At the front of a drone a camera tilts between two lamp units. Design its housing, which joins them. Datum: the middle of the tilt axis x; -y is forward.

- Camera: 19 mm square, back face at y = 10 with M2 threads at z = ±6; lens 12 mm across, to y = -14.8.
- Cover glass: 12.6 mm square with corners of 2.5 mm radius, 0.8 thick.
- Lamp units: flat faces at x = ±20.5 with 26 mm bores; M2 threads at y = -8, z = ±14. Two M2.5 screws run from unit to unit at y = 10.9, z = ±12.9.
- Tilt motor: 23 mm across, against the face at x = 20.5, M2 threads at y = ±7.5.
- The other end is closed by a separate 2 mm lid. Lamp leads cross both ends at y = -7.3, z = ±9.4.
- A fixed shield lies behind at 22.2 mm radius.
- It meets walls first: 1.7 J. Dust and drips.
- 100 a year.

The housing turns inside a 22.2 mm shield, so I make it a cylinder 40 mm across and 41 mm long with a 1.2 mm wall. One end is a closed 2 mm face; the other is open for the camera, with a ledge 1.4 mm wide for the lid.

A blow must pass into both lamp units. The long screws clamp them across the barrel, and a 5.3 mm tube round each screw takes the pressure that the thin wall could not. A 25.8 mm spigot centres the closed end in its lamp unit, and a recess in it takes the motor.

The glass sits 2.6 mm behind the barrel's front, so a wall strikes nylon first. The camera's screws enter from behind through a solid pillar, with 3 mm under their heads.

Tubes, ledge and pillar inside a shell suit powder sintering. PA12 also gives under a blow where a brittle resin would crack.

CAD program (FreeCAD, mm):

```python
"""Camera barrel."""

import math
import FreeCAD as App
import Part
from FreeCAD import Vector

CLEAR = {2: 2.2, 2.5: 2.7, 3: 3.2}  # ISO 273, fine
WALL = 1.2  # of all nylon shells
GAP = 0.2  # round a sintered piece
X = Vector(1, 0, 0)
Y = Vector(0, 1, 0)
NX = Vector(-1, 0, 0)
NY = Vector(0, -1, 0)


def polar(r, angle, z=0):
    return r * math.cos(math.radians(angle)), r * math.sin(math.radians(angle)), z


def drill(shape, *holes):
    """Cut holes, each given by its mouth, the way out of it, diameter and depth."""
    return shape.cut([boss(*hole) for hole in holes])


def block(x, y, z):
    """A box between two values on each axis."""
    return Part.makeBox(x[1] - x[0], y[1] - y[0], z[1] - z[0], Vector(x[0], y[0], z[0]))


def boss(at, out, d, height):
    """A cylinder that ends in a face at this point."""
    return Part.makeCylinder(d / 2, height, Vector(*at), out * -1)


BARREL_D, BARREL_HALF, BARREL_END = 40, 20.5, 2
WINDOW, BEZEL, BEZEL_DEPTH, WINDOW_Y, GLASS, GLASS_T = 15.5, 18.5, 0.5, -17.4, 12.6, 0.8
CAMERA, CAMERA_BACK, CAMERA_SCREW = 19, 10, 6  # a 19 mm camera module
BLOCK_BORE = 26
BLOCK_SCREWS = [(-8, -14), (-8, 14)]  # y, z
TILT_MOTOR, TILT_MOTOR_SCREW = (23, 16), 7.5
TIE_R = 16.9
TIE_ANGLE = 50
CAP_LEDGE = 1.4
TIES = [polar(TIE_R, side * TIE_ANGLE)[:2] for side in (-1, 1)]  # y, z
LEAD_WAY = (-7.3, 9.4)


def barrel_face(shape):
    """The pilot and the screw holes for a lamp block, at the +x end."""
    shape = shape.fuse(boss((BARREL_HALF + WALL, 0, 0), X, BLOCK_BORE - GAP, WALL)).removeSplitter()
    shape = drill(shape, ((BARREL_HALF + WALL, 0, 0), X, TILT_MOTOR[0] + 0.6, WALL))
    shape = drill(shape, *[((BARREL_HALF, y, z), X, CLEAR[2] + GAP, BARREL_END) for y, z in BLOCK_SCREWS])
    shape = drill(shape, *[((BARREL_HALF, y, z), X, CLEAR[2.5] + GAP, 2 * BARREL_HALF) for y, z in TIES])
    return drill(shape, *[((BARREL_HALF + WALL, LEAD_WAY[0], side * LEAD_WAY[1]), X, 3, BARREL_END + WALL) for side in (-1, 1)])


def octagon(width):
    a, b = width / 2, width / 2 - width / 5
    corners = [(a, -b), (a, b), (b, a), (-b, a), (-a, b), (-a, -b), (-b, -a), (b, -a), (a, -b)]
    return Part.Face(Part.makePolygon([Vector(x, WINDOW_Y, z) for x, z in corners]))


inside, ledge = BARREL_D / 2 - WALL, BARREL_END - BARREL_HALF
barrel = boss((BARREL_HALF, 0, 0), X, BARREL_D, 2 * BARREL_HALF)
barrel = barrel.makeChamfer(0.7, [e for e in barrel.Edges if isinstance(e.Curve, Part.Circle)])

# the cavity, with the cap's ledge in its profile
rows = [
    (ledge - 4, 0),
    (ledge - 4, inside),
    (ledge, inside),
    (ledge, inside - CAP_LEDGE),
    (ledge + 1, inside - CAP_LEDGE),
    (ledge + 5, inside),
    (BARREL_HALF - BARREL_END, inside),
    (BARREL_HALF - BARREL_END, 0),
    (ledge - 4, 0),
]
profile = Part.Face(Part.makePolygon([Vector(x, y, 0) for x, y in rows]))
cavity = profile.revolve(Vector(0, 0, 0), X, 360)
cavity = cavity.cut(block((-10.5, 10.5), (-BARREL_D, WINDOW_Y + 2.2), (-15, 15)))  # behind the window
cavity = cavity.cut(block((-4, 4), (CAMERA_BACK, BARREL_D), (-CAMERA / 2, CAMERA / 2)))  # the camera's seat
for y, z in TIES:  # a tube round each long screw
    cavity = cavity.cut(boss((ledge, y, z), NX, CLEAR[2.5] + GAP + 2 * WALL, 2 * BARREL_HALF))
barrel = barrel.cut(cavity)

barrel = drill(barrel, *[((ledge, y, z), NX, 4.4, 3) for y, z in BLOCK_SCREWS])
barrel = barrel.cut(octagon(WINDOW).extrude(NY * 4))

# a sunk bezel that follows the barrel's curve
bezel = octagon(BEZEL).extrude(NY * 4)
bezel = bezel.cut(boss((BARREL_HALF, 0, 0), X, BARREL_D - 2 * BEZEL_DEPTH, 2 * BARREL_HALF))
barrel = barrel.cut(bezel)

half = GLASS / 2 + GAP
glass = block((-half, half), (WINDOW_Y, WINDOW_Y + GLASS_T), (-half, half))
glass = glass.makeFillet(2.7, [e for e in glass.Edges if e.BoundBox.YLength > GLASS_T / 2])
barrel = barrel.cut(glass)
barrel = drill(barrel, ((0, WINDOW_Y, 0), NY, 9, 3))

for z in (-CAMERA_SCREW, CAMERA_SCREW):
    barrel = drill(barrel, ((0, BARREL_D / 2, z), Y, 4.4, BARREL_D / 2 - CAMERA_BACK - 3))
    barrel = drill(barrel, ((0, CAMERA_BACK, z), NY, CLEAR[2] + GAP, 3))
barrel = barrel_face(barrel)
barrel = drill(barrel, *[((BARREL_HALF, y, 0), X, CLEAR[2] + GAP, BARREL_END) for y in (-TILT_MOTOR_SCREW, TILT_MOTOR_SCREW)])

result = barrel.removeSplitter()
Part.show(result)
```
